In an air-to-air heat exchanger, warm cabinet air runs down 12 narrow channels of a folded aluminium core. Bare channel walls pass too little heat, so each channel gets an insert that adds surface.
- The channel is 9.2 mm wide between its two heat-passing walls, 74.8 mm deep and 310 mm long.
- The insert must touch both walls along its whole length, to carry heat into them.
- The air leaves through the open back of the channel, over a stretch that begins 86 mm below the core's middle. That way out must stay free.
- At least 0.13 m² of added surface in each channel.
- Each channel carries about 13 m³/h. The air is clean, from a closed cabinet at up to 55 °C, and the insert is never brushed.
- 24,000 a year.

Surface is what counts here, and clean air allows narrow gaps. I fold 0.07 mm 3003-H14 aluminium foil on a fin folding machine into 42 walls at 1.8 mm pitch. They offer 42 x 9.2 x 172 mm x 2 faces = 0.133 m², just over the target.

Each wall spans the full 9.2 mm between the channel's sides. The folds have flat crests, which lie against those sides and are bonded there with epoxy, so heat has a short way from any point of a fin into the core. The stack is 73.9 mm deep and fits the 74.8 mm channel.

The pack is 172 mm long and sits in the middle of the core, so it ends 86 mm below the middle, exactly where the outlet begins. Its walls lie parallel to the outlet. If they ran on over it, they would shut the air off from the back.

The part in build123d (millimetres):

```python
"""Fin pack. Fills a cabinet channel of the core, and is bonded to both its walls.

x runs up the channel from the core's middle, y to the front and z from wall to wall; the outlet lies at negative x.
"""

from build123d import *

RETURN_X = -116
RETURN_L = 60
FOLD = 9.4
FOIL = 0.2
FIN_H, FIN_END = FOLD - FOIL, -RETURN_X - RETURN_L / 2  # the whole exchanger passes about 19 W/K, with 155 m3/h of cabinet air through its 12 channels and 125 of room air
CABINET_FINS = (42, 1.8, 0.07, 2 * FIN_END)  # number, pitch, foil and length: fine, in the clean air


def folded(walls, pitch, strip, length, high=FIN_H):
    """The first fold is open towards +z."""
    with BuildPart(mode=Mode.PRIVATE) as wave:
        with BuildSketch(Plane.YZ):
            Rectangle((walls - 1) * pitch + strip, high)
            with Locations([((n + 1 - walls / 2) * pitch, strip * (-1) ** n) for n in range(walls - 1)]):
                Rectangle(pitch - strip, high, mode=Mode.SUBTRACT)
        extrude(amount=length / 2, both=True)
    return wave.part


result = folded(*CABINET_FINS)
```
